- The right wall of a delivery cabin's frame; it ties floor, front, rear and roof together.
- Datum: x from the cabin's middle, y rearward from the drive axle, z from the ground.
- Floor at z = 416: M4 at x = 170, y = -85, 55, 195.
- Front bulkhead at y = -126: M4 at x = 170, z = 515, 668.5, 794, 947.5. Screw heads of hinge blocks stand behind it around z = 491, 693, 770 and 972.
- Rear at y = 236: M4 at x = 170, z = 562, 618, 841, 897, 953.
- Roof underside at z = 1,005, sloping down at the rear.
- Trays inside: M4 at y = -100 and 35, z = 469 and 748.
- Outer cover: hangs on eight headed screws, heads 9.5 mm wide, necks 5 mm thick and 2.2 long, at y = -75 and 195, z = 436, 540, 715, 940. It unhooks upwards by 10 mm.
- Carries half of 43 kg; 40 N pushes fore and aft at the top. Nothing beyond x = 183.
- 2,000 a year.

Five neighbours meet this wall at right angles, so I cut it from one sheet and turn four flanges inward. Three of the 21 mm flanges take pressed-in M4 nuts, because hands do not reach inside once the cabin closes; the roof rests on the fourth.

The cover's screw necks are 2.2 mm long, so a 2 mm web leaves them 0.2 mm of play. I chose DC01, laser-cut, bent and zinc plated, because ordinary pressed-in nuts need soft steel to grip. S355 this thin has at least 510 MPa, about 150 HB, which is already their limit; DC01 has at most 410 MPa, about 120 HB. Strength stays ample: 40 N at the roof, 589 mm up, is under 24 N m, spread over floor screws 280 mm apart. That is 84 N at a screw 12 mm from the web, or some 50 MPa in 30 mm of flange, where DC01 stands 140.

The keyholes let the cover drop 10 mm into place. Only the rear slots are close, 5.4 mm on a 5 mm neck; the front ones are 6.6 mm wide, so moulding shrinkage cannot jam them. The upper six slots run 1 mm deeper, so the lowest two alone bear the cover.

Four windows of 106 × 182 mm save about 1.2 kg. The front flange is notched for the hinge screws' heads, and the upper rear corner is cut off under the sloping roof.

The part in build123d (millimetres):

```python
"""Side frame right: DC01 sheet, soft enough for the pressed-in nuts."""

from functools import cache
from build123d import *

CLEAR = {3: 3.4, 4: 4.5, 5: 5.5, 6: 6.6, 8: 9, 10: 11}  # ISO 273, medium
RIM_LOW = 411
DOOR_H = 277.5
DOOR_GAP = 1.5
DOOR_LOW = 453
LEVEL = DOOR_H + DOOR_GAP
LEVELS = (DOOR_LOW, DOOR_LOW + LEVEL)
SIDES = (1, -1)
UP = (0, 0, 1)
RIGHT = (1, 0, 0)
LEFT = (-1, 0, 0)
BACK = (0, 1, 0)
FRONT = (0, -1, 0)
FLOOR_T, SHEET = 5, 2
FLOOR_TOP, ROOF_TOP = RIM_LOW + FLOOR_T, 1007
ROOF_LOW = ROOF_TOP - SHEET
FRAME_X, FRAME_FRONT, FRAME_BACK, FLANGE_X, FLANGE_HOLE_X = 183, -126, 236, 162, 170
FLOOR_HOLES = [(FLANGE_HOLE_X, y) for y in (-85, 55, 195)]
ROOF_BACK = 160
TAIL_HOLE = (FLANGE_HOLE_X, 953)
SIDE_BOSS_ZS, KEYHOLE_SLOTS, KEYHOLE, KEYHOLE_D, KEYHOLE_SPARE = (436, 540, 715, 940), {-75: 6.6, 195: 5.4}, 10, 11.5, 1  # the slots' width at each y
SIDE_BOSSES = [(y, z) for y in KEYHOLE_SLOTS for z in SIDE_BOSS_ZS]
SCREW_NECK = (5, 2.2)
LINER_H = 232
LINER_UP = 21
LINER_ZS = [z + LINER_UP + LINER_H / 2 for z in LEVELS]
RAIL_END_Z = 28
BLOCK_ZS = [z + up for z in LEVELS for up in (38, DOOR_H - 37.5)]
BULKHEAD_HOLES = [(FLANGE_HOLE_X, z + up) for z in LEVELS for up in (62, DOOR_H - 62)]
TRAY_HOLES = [(-100, 16), (35, 16)]
CLINCH_D = {3: 4.2, 4: 5.4}
CUT = Mode.SUBTRACT
STANDING = (Align.CENTER, Align.CENTER, Align.MIN)


def facing(point, way):
    """A place at point whose z axis runs along way."""
    return Plane(point, x_dir=BACK if abs(Vector(way).X) > 0.9 else RIGHT, z_dir=way).location


def front_plane(y):
    """Sketch plane with x and z as drawn; it faces the front."""
    return Plane.XZ.offset(-y)


def level(points, z):
    return [(x, y, z) for x, y in points]


def upright(points, y):
    return [(x, y, z) for x, z in points]


def pegs(d, points, way, length, mode=Mode.ADD):
    with Locations(*[facing(p, way) for p in points]):
        Cylinder(d / 2, length, align=STANDING, mode=mode)


def holes(d, points, way, depth):
    pegs(d, points, way, depth, CUT)


def outline(plane, us, vs, r=0):
    """A rectangle from us[0] to us[1] and vs[0] to vs[1] on plane, with corners r."""
    with BuildSketch(plane) as sketch:
        with Locations((sum(us) / 2, sum(vs) / 2)):
            size = abs(us[1] - us[0]), abs(vs[1] - vs[0])
            RectangleRounded(*size, r) if r else Rectangle(*size)
    return sketch.sketch


def polygon(plane, corners):
    """Corners are (u, v) or (u, v, radius)."""
    turn = sum(a[0] * b[1] - a[1] * b[0] for a, b in zip(corners, [*corners[1:], corners[0]]))
    with BuildSketch(plane) as sketch:
        Polygon(*[c[:2] for c in (corners if turn > 0 else corners[::-1])], align=None)
        for u, v, r in (c for c in corners if len(c) == 3):
            fillet(sketch.vertices().sort_by_distance((u, v, 0))[0], r)
    return sketch.sketch


def folded(plane, path, t, span):
    """Sheet t thick to the left of path, bent at an inner radius of t, over span along the plane's normal."""
    points = [Vector(*p) for p in path]
    ways = [(b - a).normalized() for a, b in zip(points, points[1:])]
    near, far = [], []
    for p, a, b in zip(points, [ways[0], *ways], [*ways, ways[-1]]):
        q, turn = p + Vector(UP).cross(a + b) * (t / (1 + a.dot(b))), a.cross(b).Z
        near.append((p.X, p.Y, 2 * t if turn > 0 else t) if abs(turn) > 1e-6 else (p.X, p.Y))
        far.append((q.X, q.Y, t if turn > 0 else 2 * t) if abs(turn) > 1e-6 else (q.X, q.Y))
    extrude(polygon(plane.offset(span[0]), near + far[::-1]), span[1] - span[0], dir=plane.z_dir)


def shifted(points, x=0, y=0):
    return [(u + x, v + y) for u, v in points]


RAIL_HOLES = [(FLANGE_HOLE_X, z + s * RAIL_END_Z) for z in LINER_ZS for s in SIDES]


@cache
def make_side_frame():
    """The right one: a web with four flanges turned inward."""
    front, back, bend = FRAME_FRONT, FRAME_BACK, 2 * SHEET
    web = Plane.YZ.offset(FRAME_X - SHEET)
    with BuildPart() as frame:
        extrude(polygon(web, [(front + bend, FLOOR_TOP + bend), (back - bend, FLOOR_TOP + bend), (back - bend, ROOF_LOW - 40),
                              (back - 70, ROOF_LOW - bend), (front + bend, ROOF_LOW - bend)]), SHEET)
        folded(Plane.XY, [(FLANGE_X, front), (FRAME_X, front), (FRAME_X, front + 10)], SHEET, (FLOOR_TOP + bend, ROOF_LOW - bend))
        folded(Plane.XY, [(FRAME_X, back - 10), (FRAME_X, back), (FLANGE_X, back)], SHEET, (FLOOR_TOP + bend, ROOF_LOW - 40))
        folded(Plane.XZ, [(FLANGE_X, FLOOR_TOP), (FRAME_X, FLOOR_TOP), (FRAME_X, FLOOR_TOP + 10)], SHEET, (10 - back, -front - 10))
        folded(Plane.XZ, [(FRAME_X, ROOF_LOW - 10), (FRAME_X, ROOF_LOW), (FLANGE_X, ROOF_LOW)], SHEET, (-ROOF_BACK + 30, -front - 10))
        for ys in ((-58, 48), (72, 178)):
            for z in LEVELS:
                extrude(outline(web, ys, (z + 40, z + 222), 15), SHEET, mode=CUT)
        with BuildSketch(web):
            for y, z in SIDE_BOSSES:
                low = z - SCREW_NECK[0] / 2 - KEYHOLE_SPARE * (z > SIDE_BOSS_ZS[0])
                with Locations((y, (low + z + KEYHOLE) / 2)):
                    SlotOverall(z + KEYHOLE - low, KEYHOLE_SLOTS[y], rotation=90)
            with Locations(*shifted(SIDE_BOSSES, y=KEYHOLE)):
                Circle(KEYHOLE_D / 2)
        extrude(amount=SHEET, mode=CUT)
        holes(CLEAR[4], [(FRAME_X, y, z + up) for z in LEVELS for y, up in TRAY_HOLES], LEFT, SHEET)
        for z in BLOCK_ZS:  # room for the heads of the hinge blocks' screws
            extrude(outline(front_plane(front), (FLANGE_X - 5, FLANGE_HOLE_X + 4.5), (z - 12, z + 12), 3), -SHEET, mode=CUT)
        holes(CLINCH_D[4], upright(BULKHEAD_HOLES, front), BACK, SHEET)
        holes(CLINCH_D[4], upright([*RAIL_HOLES, TAIL_HOLE], back), FRONT, SHEET)
        holes(CLINCH_D[4], level(FLOOR_HOLES, FLOOR_TOP), UP, SHEET)
    return frame.part


result = make_side_frame()
```
